At the back of an air hammer's valve stack, a cover has to seal a 6 mm port and a channel, 5 mm wide and reaching 17 mm from the centre, in the flat face of a 38 mm plate, against live air at 6.3 bar outside. Behind it sits a disc spring, 40 mm outside, 20.4 mm inside and 2.25 mm thick, which bears on the cover by its inner edge with 5.1 to 6.3 kN, can be pressed flat during assembly, and must stay central. Dowels of 3 and 4 mm stand 1.7 mm out of the plate at radius 14.5 mm, at −12° and 90° seen from the spring, and must not touch the spring. One goes into each of 3,000 hammers a year.

A plain disc does the sealing, and a hub on it centres the spring. The disc is 38 mm across like the plate it covers. It is 2 mm thick, so dowels of nominal length end 0.3 mm below its back, clear of the spring. That is not enough for every dowel: they are 20 mm pins, which may be up to 0.5 mm over length, and such a pin can stand 0.2 mm proud and catch the spring. So before the spring goes on, push both dowels home, lay a straightedge across the cap's back beside the hub, and swap any dowel that is not below it for another 20 mm pin that is. An 18 mm pin will not do: it would end 0.3 mm short of the cap.

The hub is 20 mm across, which gives the spring 0.4 mm of play. At 1.5 mm high it stays below the 2.25 mm of the flattened spring, so it never takes the clamping load itself.

The spring's edge presses hard on a narrow ring, so I use case-hardened 16MnCr5. Only the front face is ground after hardening, because only that face seals. Turning disc and hub from one piece saves a separate centring ring. The dowel holes have 0.1 mm of play so that the cap drops on by hand.

The part in CadQuery (millimetres):

```python
"""Valve cap. Closes the port and the channel in the plate it covers, and carries the disc spring."""

import math

import cadquery as cq

HOLE_CIRCLE_R = 14.5
DOWELS = {3: -12, 4: 90}  # diameter and angle: unlike, so that no plate of the valve goes on upside down
DOWEL_PLAY = 0.1
STACK_D = 38
CAP_T = 2
HUB_D, HUB_H = 20, 1.5  # on the cap, to centre the disc spring


def dowel_places(side=1):
    """Diameter and place of each dowel; side is -1 for a plate that lies upside down."""
    return [
        (
            d,
            (
                HOLE_CIRCLE_R * math.cos(math.radians(side * angle)),
                HOLE_CIRCLE_R * math.sin(math.radians(side * angle)),
            ),
        )
        for d, angle in DOWELS.items()
    ]


def make_plate(thickness, side=1):
    """What the plates of the valve have in common."""
    plate = cq.Workplane("XY").circle(STACK_D / 2).extrude(thickness)
    for d, at in dowel_places(side):
        plate = plate.moveTo(*at).circle((d + DOWEL_PLAY) / 2).cutThruAll()
    return plate


hub = cq.Workplane("XY").circle(HUB_D / 2).extrude(CAP_T + HUB_H)
cap = make_plate(CAP_T).union(hub)

result = cap
```
